Two shafts a year for a ball launcher, each carrying two flywheels.

Heights are from the inner face of the launcher's lower plate. Bearings with 12 mm hex bores sit at -6.5 to 1.5 and at 151.5 to 159.5. The flywheels, whose hubs have the same bore, are centred on 26.5 and 126.5. A belt pulley, also 12 mm hex, is centred on -29.5, and its hub ends at -44. Keep the shaft between -70 and 180.

It turns at 6,240 rpm, and the motor's stall torque is 2 N m. The pulley's pitch radius is 15.9 mm. Allow 100 N of sideways push from the ball on each wheel until we have measured it.

The shaft rides 410 mm from the launcher's tilt axis, so its weight costs aiming torque. It must come out to change a wheel.

Every neighbour has a 12 mm hex bore, so plain hex bar does the whole job. It is sawn to 229 mm, from -59 to 170, and the corners at both ends are chamfered so that bearings and hubs slide on.

There are no grooves or shoulders. Clamping collars outside the bearings and against the wheel hubs set the positions, and they come off to change a wheel. At the top the bar ends just past its collar.

At stall the belt's tight strand pulls 2 / 0.0159 = 126 N harder than its slack one. With half as much again for preload, 189 N acts about 27 mm from the bearing's middle, which bends the bar at 28 MPa. The ball's 100 N on each wheel, 29 mm from a bearing, gives 16 MPa. Added up they stay within 44 MPa, and 7075-T6 stands about 160 MPa of bending that reverses with every turn. Aluminium is ample, and at 80 g the shaft saves 144 g against steel, out where it weighs most on the aiming drive. I take 7075 because its harder flats mark less under hubs and set screw.

CAD program (build123d, mm):

```python
"""Flywheel shaft, along z from its lower end, which lies 59 mm below the inner face of the launcher's lower plate.

FLY_SHAFT gives its ends from the tilt axis, which lies 14 mm above that face.
"""

from math import radians, tan
from build123d import *

PLATE = 6
HEX = 12
CLEAR = {3: 3.4, 4: 4.5, 5: 5.5, 6: 6.6}
UNF_10, UNF_QUARTER, UNF_FIVE_SIXTEENTHS, UNF_FIVE_EIGHTHS = 4.83, 6.35, 7.94, 15.88  # #10-32, 1/4-28, 5/16-24 and 5/8-18
PITCH = {3: 0.5, 4: 0.7, 5: 0.8, 6: 1, UNF_10: 0.794, UNF_QUARTER: 0.907, UNF_FIVE_SIXTEENTHS: 1.058, UNF_FIVE_EIGHTHS: 1.411}
SMALL_W = 6
JOURNAL = 10
BEARING_FLANGE = 1.5
END_FLOAT = 0.3  # keeps the tolerances of a stack from loading its bearings
CIRCLIP_GROOVE = 9
CIRCLIP_SLOT = 1.15
END_THREAD = 12  # depth of the threads in standoffs, bars and posts
LEAD_IN = 0.5
INNER_X, PLATE_GAP = 264, 85
OUTER_X = INNER_X + PLATE + PLATE_GAP
MOTOR_PLATE_X = 202
GEARBOX_GAP = INNER_X - MOTOR_PLATE_X - PLATE
STUB_X = 388
POST_W = 25
ROLLER_SHAFT_X = 306
POST_L = 153
FLY_SHAFT = (-73, 156)
POST_CAP = 14
PIVOT_X = INNER_X - POST_W - PLATE
MAGNET_SEAT = 6.1
MAGNET_T = 3
CENTRED_UP, CENTRED_DOWN = (Align.CENTER, Align.CENTER, Align.MIN), (Align.CENTER, Align.CENTER, Align.MAX)


def facing(point, way, x_way=None):
    """A place at point whose z axis points the given way."""
    return Plane(origin=point, x_dir=x_way, z_dir=way).location


def drilled(d, depth, mouths):
    """Holes that go in against the z axis of each mouth."""
    with Locations(*mouths):
        Cylinder(d / 2, depth, align=CENTRED_DOWN, mode=Mode.SUBTRACT)


def drill_points(d, floor, mouths):
    with Locations(*[mouth * Pos(0, 0, -floor) for mouth in mouths]):
        Cone(0, d / 2, d / 2 / tan(radians(59)), align=CENTRED_DOWN, mode=Mode.SUBTRACT)


def tapped(d, depth, mouths):
    """Blind threads, drilled three pitches deeper, with the drill's point."""
    core, floor = d - PITCH[d], depth + 3 * PITCH[d]
    drilled(d, depth, mouths)
    drilled(core, floor, mouths)
    drill_points(core, floor, mouths)


def both_faces(thickness, at=(0, 0)):
    return [Pos(*at, thickness), facing((*at, 0), (0, 0, -1))]


def disc(d, z0, z1, at=(0, 0), mode=Mode.ADD):
    with Locations((*at, z0)):
        Cylinder(d / 2, z1 - z0, align=CENTRED_UP, mode=mode)


def hexagon(across_flats, z0, z1, mode=Mode.ADD):
    """A hexagonal prism with corners on the x axis and flats facing y."""
    with BuildSketch(Plane.XY.offset(z0)) as section:
        RegularPolygon(across_flats / 2, 6, major_radius=False)
    extrude(section.sketch, z1 - z0, mode=mode)


def turned(profile, mode=Mode.ADD):
    """A solid of revolution about z through (radius, z) corners."""
    with BuildSketch(Plane.XZ) as section:
        Polygon(*profile, align=None)
    revolve(section.sketch, Axis.Z, mode=mode)


JOURNAL_END = (JOURNAL + 0.01, SMALL_W)
TILT_SHOULDER_X = PIVOT_X - BEARING_FLANGE - END_FLOAT
SHAFTS = {  # length, end below, end above
    "Output shaft": (STUB_X - MOTOR_PLATE_X - PLATE - BEARING_FLANGE, JOURNAL_END, None),
    "Cluster shaft": (GEARBOX_GAP - 2 * BEARING_FLANGE - END_FLOAT, JOURNAL_END, JOURNAL_END),
    "Tilt shaft": (2 * TILT_SHOULDER_X, JOURNAL_END, JOURNAL_END),
    "Flywheel shaft": (FLY_SHAFT[1] - FLY_SHAFT[0], None, None),
    "Roller shaft": (2 * ROLLER_SHAFT_X, None, None),
    "Launcher post": (POST_L, None, None),
    "Post cap": (POST_CAP, None, None),
}
CIRCLIP_AT = OUTER_X - MOTOR_PLATE_X + 2 * END_FLOAT  # on the output shaft, outside the outer plate's bearing
HEX_TIP = 1  # the corners of a plain end are chamfered down to the flats


def end_profile(journal):
    """(radius, distance beyond the hexagon) of one shaft end, from the hexagon's corners to the tip."""
    if not journal:
        return [(HEX / 2 + HEX_TIP, -HEX_TIP - 0.2), (HEX / 2 - 0.2, 0)]
    d, length = journal
    return [(HEX / 2 + HEX_TIP, 0), (d / 2, 0), (d / 2, length - LEAD_IN), (d / 2 - LEAD_IN, length)]


name = "Flywheel shaft"

length, below, above = SHAFTS[name]
profile = [(r, -z) for r, z in end_profile(below)[::-1]] + [(r, length + z) for r, z in end_profile(above)]
with BuildPart() as bar:
    hexagon(HEX, profile[0][1], profile[-1][1])
    turned([(0, profile[0][1]), *profile, (0, profile[-1][1])], Mode.INTERSECT)
    if name == "Launcher post":
        tapped(5, END_THREAD, both_faces(length))
    if name in ("Output shaft", "Tilt shaft"):  # seat for the encoder's magnet
        drilled(MAGNET_SEAT, MAGNET_T, [facing((0, 0, -SMALL_W), (0, 0, -1))])
    if name == "Output shaft":
        turned([(r, CIRCLIP_AT + z) for r, z in ((CIRCLIP_GROOVE / 2, 0), (HEX, 0), (HEX, CIRCLIP_SLOT), (CIRCLIP_GROOVE / 2, CIRCLIP_SLOT))], Mode.SUBTRACT)
    if name == "Post cap":
        disc(CLEAR[5], 0, length, mode=Mode.SUBTRACT)

result = bar.part
```
